This gear brings the drive of an AGV round the corner to its axle, slowing it four to one and passing 400 N·m in semi-fluid grease; 300 are wanted a year. Its mate is a spiral bevel pinion of 10 teeth with crossing axes at 90° (module 3.5, 22.5° pressure angle, 30° right-hand spiral, profile shift +0.35, 22 mm face). Measured from that crossing point, it bolts against a flange at 36 mm, on an 88 mm seat with eight M8 screws on 112 mm from 22.5° that reach 10 mm in, and it must enter the housing through a 143 mm opening.

Four to one on 10 teeth gives 40 teeth, with the opposite spiral and a profile shift of −0.35. The tips reach 140.8 mm, so the wheel passes the 143 mm opening.

At the middle of the face the tooth force is 400/0.0593 = 6.7 kN. 16MnCr5, carburised on the tooth side, gives hard flanks. The ring is turned from tube and the teeth are ball-milled, which needs no special cutter. The pair is lapped together afterwards.

Bore and back are ground, since they place the teeth to the axis and to the pinion. Behind the roots at the heel there are 13.7 mm of steel. The M8 threads are 12 mm deep, and their drill holes stop 2.3 mm short of the tooth roots, so they can't go deeper. The holes must be drilled flat-bottomed, as drawn: the point of a common drill would run on 2 mm at the hole's middle, where the roots are 3.4 mm away, and leave only 1.4 mm.

The model, in CadQuery:

```python
"""Crown wheel."""

from math import acos, asin, atan, cos, degrees, hypot, log, pi, radians, sin, tan
import cadquery as cq


class Bevel:
    """A bevel gear with its apex at the origin and stub teeth; spiral is their angle, the same all along the face."""

    def __init__(self, module, teeth, mate, face, shift=0, spiral=0):
        self.module = module
        self.teeth = teeth
        self.mate = mate
        self.face = face
        self.shift = shift
        self.spiral = spiral

    @property
    def cone(self):
        return atan(self.teeth / self.mate)

    @property
    def length(self):
        return self.module * hypot(self.teeth, self.mate) / 2

    @property
    def addendum(self):
        return self.module * (0.8 + self.shift)

    @property
    def dedendum(self):
        return self.module * (1.05 - self.shift)

    def twist(self, distance):
        """The degrees by which the teeth have turned about the axis since the middle of the face, so far from the apex."""
        return degrees(tan(radians(self.spiral)) / sin(self.cone) * log(distance / (self.length - self.face / 2)))

    def at(self, height, toe=False):
        """(diameter, z) of a point so high above the pitch cone, at the heel or scaled to the toe."""
        f = 1 - toe * self.face / self.length
        return 2 * f * (self.length * sin(self.cone) + height * cos(self.cone)), f * (self.length * cos(self.cone) - height * sin(self.cone))


PITCH = {4: 0.7, 5: 0.8, 6: 1, 8: 1.25, 10: 1.5, 12: 1.75}
BEVEL_PRESSURE, BEVEL_BACKLASH = 22.5, 0.1
CROWN = Bevel(3.5, 40, 10, 22, -0.35, -30)  # the pair is lapped together after hardening
CROWN_BACK, CROWN_HOLES, CROWN_THREAD_DEPTH = 36, (112, 8, 22.5), 12
CASE_D = 88


def corners(outline):
    """The (radius, z) points of a turned outline, with its chamfers cut."""
    plain = [cq.Vector(p[0] / 2, p[1], 0) for p in outline]
    points = []
    for k, p in enumerate(outline):
        around = (plain[k - 1], plain[(k + 1) % len(plain)])
        points += [plain[k] + (q - plain[k]).normalized() * p[2] for q in around] if len(p) > 2 else [plain[k]]
    return [(p.x, p.y) for p in points]


def tap_drill_depth(d, depth):
    return depth + 2 * PITCH[d]


def turned(point, angle):
    """The point turned about the gear's axis."""
    c, s = cos(radians(angle)), sin(radians(angle))
    return cq.Vector(c * point.x - s * point.y, s * point.x + c * point.y, point.z)


def bevel_flank(gear, steps=5):
    """The middle of the gap on +x and one of its flanks, a spherical involute from the round root to past the tip, laid on the plane of the heel."""
    alpha = radians(BEVEL_PRESSURE)
    base = asin(sin(gear.cone) * cos(alpha))
    root, tip = gear.cone - atan(gear.dedendum / gear.length), gear.cone + atan((gear.addendum + 0.1 * gear.module) / gear.length)
    along, up = cq.Vector(sin(gear.cone), 0, cos(gear.cone)), cq.Vector(cos(gear.cone), 0, -sin(gear.cone))

    def unrolled(g):
        return acos(cos(g) / cos(base)) / sin(base) - acos(tan(base) / tan(g)) if g > base else 0

    def on_flank(g):
        half = (pi / 2 - 2 * gear.shift * tan(alpha) + BEVEL_BACKLASH / gear.module) / gear.teeth + unrolled(g) - unrolled(gear.cone)
        ray = cq.Vector(sin(g) * cos(half), sin(g) * sin(half), cos(g))
        return ray * (gear.length / ray.dot(along))

    bottom = along * gear.length - up * gear.dedendum
    start = max((root + (tip - root) * k / 100 for k in range(50)), key=lambda g: (on_flank(g) - bottom).dot(up) / (on_flank(g) - bottom).Length ** 2)
    return bottom, [on_flank(start + (tip - start) * (k / steps) ** 1.5) for k in range(steps + 1)]


def gap_edges(gear, size=1):
    """Root, flanks and roof of the gap on +x, in the plane of the heel; size scales them about the apex and turns them on along the spiral."""
    bottom, flank = bevel_flank(gear)
    along, up = cq.Vector(sin(gear.cone), 0, cos(gear.cone)), cq.Vector(cos(gear.cone), 0, -sin(gear.cone))

    def wound(ray):
        point = ray
        for _ in range(15):
            point = turned(ray, gear.twist(point.Length) - gear.twist(gear.length))
            point = point * (gear.length / point.dot(along))
        return turned(point, gear.twist(size * gear.length)) * size

    left, right = ([wound(cq.Vector(p.x, way * p.y, p.z)) for p in flank] for way in (1, -1))
    roof = wound(cq.Vector(flank[-1].x, 0, flank[-1].z) + up * (gear.module / 2))
    return [
        cq.Edge.makeSpline(left),
        cq.Edge.makeThreePointArc(left[0], wound(bottom), right[0]),
        cq.Edge.makeSpline(right),
        cq.Edge.makeThreePointArc(right[-1], roof, left[-1]),
    ]


def bevel_gap(gear):
    """The room between two teeth, which tapers toward the apex."""
    first, last, steps = 0.9 - gear.face / gear.length, 1.15, 10
    return cq.Solid.makeLoft([cq.Wire.assembleEdges(gap_edges(gear, first * (last / first) ** (k / steps))) for k in range(steps + 1)])


def bevel_gaps(gear):
    gap = bevel_gap(gear)
    return cq.Compound.makeCompound(
        [gap.moved(cq.Location(cq.Vector(0, 0, 0), cq.Vector(0, 0, 1), k * 360 / gear.teeth)) for k in range(gear.teeth)]
    )


def bevel_rim(gear):
    """The blank from the toe's root over both tips to the heel's root."""
    below = -gear.dedendum - 0.5
    return [gear.at(below, True), gear.at(gear.addendum, True), gear.at(gear.addendum), gear.at(below)]


CROWN_RIM = bevel_rim(CROWN)
CROWN_WHEEL = [(CASE_D, CROWN_RIM[0][1], 0.5), *CROWN_RIM, (CROWN_RIM[-1][0], CROWN_BACK, 1), (CASE_D, CROWN_BACK, 1)]

crown = (
    cq.Workplane("XZ")
    .polyline(corners(CROWN_WHEEL))
    .close()
    .revolve(360, (0, 0, 0), (0, 1, 0))
)

# Blind threads, with the tap drill's run-on
circle, count, start = CROWN_HOLES
crown = (
    crown.faces(">Z")
    .workplane(origin=(0, 0, CROWN_BACK))
    .polarArray(circle / 2, start, 360, count)
    .cboreHole(8 - PITCH[8], 8, CROWN_THREAD_DEPTH, tap_drill_depth(8, CROWN_THREAD_DEPTH))
)

result = crown.cut(bevel_gaps(CROWN))
```
